- Covers the battery and electrical units between the decks of a tracked base. It comes off by hand to reach the battery.
- Datum: x rearwards along the machine, y from its centre line, z from the ground.
- Battery: top at z = 140, from x = 137 to 422. Hook-and-loop strips 4 mm thick on it, at x = 172 and 387, can hold the cover.
- Connector panel: 160 mm wide, rear face at x = 654, top at z = 144 with M6 threads at x = 638, y = ±29. Its plugs must stay reachable from behind.
- A tray flange behind the panel, top at z = 100.5, reaches to x = 690.
- The decks come in to y = ±121.
- Rain and sand fall from above; the units underneath are sealed themselves.
- 200 a year.

Since the units are sealed, the cover only has to keep off rain and sand, and it needs no side walls. It is one 2 mm sheet of 5052, 202 mm wide, which leaves 20 mm to each deck at the narrowest setting.

The top lies at z = 144 to 146. There it rests on the battery's strips and on the connector panel at once. The strips hold the front down, and two hand knobs through 6.6 mm holes hold the rear, so no tool is needed.

At the front a 19 mm nose is bent down by 30 degrees. At the rear a leg slopes down by 52 degrees to the tray's flange. A notch 166 mm wide leaves the panel's plugs open, with 3 mm to spare on each side of the panel, and two 18 mm feet remain.

Both bends have 2 mm inside radius. The blank is laser cut, brushed at its edges and powder coated.

The model, in CadQuery:

```python
"""Lid."""

from math import cos, radians, sin
import cadquery as cq

LEFT, RIGHT = -1, 1
SIDES = (LEFT, RIGHT)
CLEAR = {3: 3.4, 4: 4.5, 5: 5.5, 6: 6.6, 8: 9, 10: 11, 12: 13}  # ISO 273 clearance holes
EDGE_BREAK = 0.3  # brushed onto the blanks of sheet pieces over 300 long; the shorter ones are tumbled
BAR_Z = 86
BAR_H = 25
BAR_TOP = BAR_Z + BAR_H / 2
TRAY_T, TRAY_R = 2, 2
SHELF_Z = BAR_TOP + TRAY_T
LID_W, LID_Z, LID_X0, LID_X1, LID_NOSE_L, LID_NOSE_ANGLE, LID_LEG_ANGLE, LID_NOTCH_W = 202, 144, 126, 653, 19, 30, 52, 166
KNOB_X, KNOB_Y = 638, 29


def on_bend(x, angle, radius):
    """The point (x, z) at that angle from the vertical on a bend that starts at x and folds down."""
    return x + radius * sin(radians(angle)), LID_Z - TRAY_R + radius * cos(radians(angle))


def brushed(sheet, t, size):
    """A piece of sheet t thick with its outline and cut-outs broken by that size on both faces. Round holes stay square, for screws and clinch studs."""
    burrs = []
    for edge in sheet.Edges():
        faces = edge.ancestors(sheet, "Face").Faces()
        path = cq.Wire.assembleEdges([edge])
        start, across = path.positionAt(0), abs(edge.Length() - t) < 0.001
        a, b = (face.normalAt(start) for face in (faces[0], faces[-1]))
        if abs(a.dot(b)) < 0.01 and not (across or edge.IsClosed()):
            corner = start + (a + b) * (size / 2)
            burr = cq.Wire.makePolygon([corner, corner - a * (2 * size), corner - b * (2 * size)], close=True)
            burrs.append(cq.Solid.sweep(burr, [], path))
    return sheet.cut(*burrs).clean()


edge = LID_W / 2
inner, outer = TRAY_R, TRAY_R + TRAY_T

# top with both bends
lid = (
    cq.Workplane("XZ", origin=(0, edge, 0))
    .moveTo(*on_bend(LID_X0, 0, inner))
    .lineTo(*on_bend(LID_X1, 0, inner))
    .threePointArc(on_bend(LID_X1, LID_LEG_ANGLE / 2, inner), on_bend(LID_X1, LID_LEG_ANGLE, inner))
    .lineTo(*on_bend(LID_X1, LID_LEG_ANGLE, outer))
    .threePointArc(on_bend(LID_X1, LID_LEG_ANGLE / 2, outer), on_bend(LID_X1, 0, outer))
    .lineTo(*on_bend(LID_X0, 0, outer))
    .threePointArc(on_bend(LID_X0, -LID_NOSE_ANGLE / 2, outer), on_bend(LID_X0, -LID_NOSE_ANGLE, outer))
    .lineTo(*on_bend(LID_X0, -LID_NOSE_ANGLE, inner))
    .threePointArc(on_bend(LID_X0, -LID_NOSE_ANGLE / 2, inner), on_bend(LID_X0, 0, inner))
    .close()
    .extrude(LID_W)
)
knob_holes = (
    cq.Workplane("XY", origin=(0, 0, LID_Z))
    .pushPoints([(KNOB_X, s * KNOB_Y) for s in SIDES])
    .circle(CLEAR[6] / 2)
    .extrude(TRAY_T)
)
lid = lid.cut(knob_holes)

x, z = on_bend(LID_X0, -LID_NOSE_ANGLE, inner)
nose = cq.Plane(
    origin=(x, -edge, z),
    xDir=(0, 1, 0),
    normal=(-sin(radians(LID_NOSE_ANGLE)), 0, cos(radians(LID_NOSE_ANGLE))),
)
nose_outline = (
    cq.Sketch()
    .polygon([(0, 0), (LID_W, 0), (LID_W - 3, LID_NOSE_L), (3, LID_NOSE_L), (0, 0)])
    .vertices(">Y")
    .fillet(3)
    .reset()
)
lid = lid.union(cq.Workplane(nose).placeSketch(nose_outline).extrude(TRAY_T))

x, z = on_bend(LID_X1, LID_LEG_ANGLE, inner)
leg = cq.Plane(
    origin=(x, edge, z),
    xDir=(0, -1, 0),
    normal=(sin(radians(LID_LEG_ANGLE)), 0, cos(radians(LID_LEG_ANGLE))),
)
length, foot = (z - SHELF_Z) / sin(radians(LID_LEG_ANGLE)), (LID_W - LID_NOTCH_W) / 2
leg_outline = (
    cq.Sketch()
    .polygon([
        (0, 0), (LID_W, 0), (LID_W, length), (LID_W - foot, length), (LID_W - foot, 10),
        (foot, 10), (foot, length), (0, length), (0, 0),
    ])  # notch for the sockets
    .vertices("<<Y[1]")
    .fillet(4)
    .reset()
    .vertices(">Y")
    .fillet(3)
    .reset()
)
lid = lid.union(cq.Workplane(leg).placeSketch(leg_outline).extrude(TRAY_T))

result = cq.Workplane(obj=brushed(lid.solids().val(), TRAY_T, EDGE_BREAK))
```
